Inside a robot joint, a motor of 1.75 N m turns the input cam of a 120:1 gear at up to 2,400 rpm, while a 20 mm cable tube passes through the middle. Measured back from the cam's face, the connecting shaft carries a 35 mm bore bearing from 2 to 9 mm, a 44 mm bore magnet rotor from 13.5 to 37.5 mm, a second 35 mm bearing from 38.5 to 45.5 mm behind a 0.5 mm shim, a 1.6 N m brake disc at 50 mm whose bore has two flats 33.6 mm apart, and a 34 mm bore encoder ring from 60.5 to 64.5 mm; the tube's own bearing, 27 mm outside and 4 mm wide, sits within it from 56.5 to 60.5 mm. The cam has a 25.5 mm bore and four M2.5 screws on a 30 mm circle, and the yearly need is 2,000.

The gear multiplies this shaft's inertia by 120² = 14,400 as felt at the joint. Steel would weigh nearly three times as much, so the shaft is aluminium. I choose 7075-T6 because the cam's M2.5 threads are only 5 mm deep and have 1.25 mm of metal outside them.

It is turned, 67.5 mm long, with a 23.5 mm bore that clears the cable tube by 1.75 mm all round. A short spigot centres the cam. A 46.4 mm collar stops the rotor, which is glued on with 0.05 mm of play. Both bearing journals are 0.015 mm oversize for a press fit.

At the rear shoulder, a 0.2 mm deep undercut lets the shim lie flat. Two flats, 33.5 mm across, drive the brake disc and let it slide.

The model, in FreeCAD:

```python
"""Rotor shaft 25. It lies along Z: the cam's face is at z = 4.5, the spigot stands above it, and distances back from that face run down, to the shaft's end at z = -60."""

import math
import FreeCAD as App
import Part
from FreeCAD import Vector

PITCH = {2.5: 0.45}
FIT = 0.03
BOND = 0.05
TIGHT = 0.015
LEAD_IN = 0.5
OVERHANG = 1.5
CAM_SCREW, CAM_SCREWS, CAM_SPIGOT, CAM_HUB = 2.5, 4, 3, 4.5  # the shaft seal runs on the wave generator's hardened hub
SHIM = 0.5  # at the rear bearing; it is picked to leave the rotor 0.02 to 0.05 of end play
UNDERCUT = (1.1, 0.2)  # width and depth, so that the shim lies flat on the shaft's shoulder
COVER_T, BRAKE_T, FLAT = 5, 12, 0.75
MOTOR_RING_T = 4

front, rear, tail = ("6807", 35, 47, 7, 29), ("6807", 35, 47, 7, 29), ("6704", 20, 27, 4, 6)
cover_z = -38
spline, main = (85, 10, 75, 4), (66, 89, 106, 22, 98, 4)
flexure = (49, 8, 88, 4)
cam, motor = (45.2, 30, 3, 12), (76, 21, 44, 56, 5, 1.75, 2500)
shaft_bore, bearing_z = 23.5, -4.5

cover_back = cover_z - COVER_T
rear_z = cover_back + 2
ring_z = cover_back - BRAKE_T - 1
shaft_end = ring_z - MOTOR_RING_T
face = flexure[0] - flexure[1] - main[3] - spline[1]
stack_top = bearing_z - 1 - motor[4]


def polar(r, angle, z):
    return Vector(r * math.cos(math.radians(angle)), r * math.sin(math.radians(angle)), z)


def bolt_circle(pcd, count, start, z):
    return [polar(pcd / 2, start + 360 * k / count, z) for k in range(count)]


def chamfered(corners):
    """The points in the XZ plane at each corner of a turned outline, given as (diameter, z) or (diameter, z, chamfer)."""
    spots = [Vector(corner[0] / 2, 0, corner[1]) for corner in corners]
    points = []
    for k, (corner, spot) in enumerate(zip(corners, spots)):
        if len(corner) > 2:
            for j in (k - 1, (k + 1) % len(spots)):
                points.append(spot + (spots[j] - spot).normalize() * corner[2])
        else:
            points.append(spot)
    return points


def turned(corners):
    """The solid that a turned outline gives when it is revolved about Z."""
    points = chamfered(corners)
    section = Part.Face(Part.makePolygon(points + [points[0]]))
    return section.revolve(Vector(0, 0, 0), Vector(0, 0, 1), 360)


def tap_drill_depth(d, length):
    """How deep the drill goes for a blind thread of that length."""
    return length + 3.5 * PITCH[d]


def tapped(spots, d, length):
    """Blind tapped holes that go down along Z from the given spots."""
    drilled, core = tap_drill_depth(d, length), d - PITCH[d]
    hole = turned([(0, 0), (d, 0), (d, -length), (core, -length), (core, -drilled), (0, -drilled - core * 0.18)])
    return [hole.translated(spot) for spot in spots]


def shaft_outline():
    collar, spigot, end = max(front[1] + 4, motor[2] + 2.4), shaft_bore + 2 - FIT, face - CAM_HUB
    shoulder, seat, rotor_top = rear_z + rear[3] + SHIM, ring_z + tail[3], stack_top + OVERHANG
    front_d, rear_d, stub = front[1] + TIGHT, rear[1] + TIGHT, rear[1] - 1 - FIT
    undercut_d, undercut_z = rear[1] - 2 * UNDERCUT[1], shoulder - UNDERCUT[0]
    return [(spigot, end + CAM_SPIGOT, 0.3), (spigot, end), (front_d, end, LEAD_IN), (front_d, bearing_z), (front[1] + 3, bearing_z), (front[1] + 3, bearing_z - 2),
            (collar, bearing_z - 2), (collar, rotor_top), (motor[2] - BOND, rotor_top), (motor[2] - BOND, shoulder),
            (undercut_d, shoulder), (undercut_d, undercut_z), (rear_d, undercut_z), (rear_d, ring_z),
            (stub, ring_z), (stub, shaft_end, 0.3), (tail[2] - TIGHT, shaft_end, 0.3), (tail[2] - TIGHT, seat),
            (shaft_bore, seat, (tail[2] - 2 - shaft_bore) / 2), (shaft_bore, end + CAM_SPIGOT)]


# How deep the shaft is tapped for the wave generator's screws
cam_thread = cam[3] - cam[2] - CAM_HUB + 0.5
cam_spots = bolt_circle(cam[1], CAM_SCREWS, 45, face - CAM_HUB)

flat_x = rear[1] / 2 - FLAT
flats = [Part.makeBox(5, 20, cover_back - shaft_end, Vector(x, -10, shaft_end)) for x in (flat_x, -flat_x - 5)]

result = turned(shaft_outline()).cut(flats + tapped(cam_spots, CAM_SCREW, cam_thread))
Part.show(result)
```
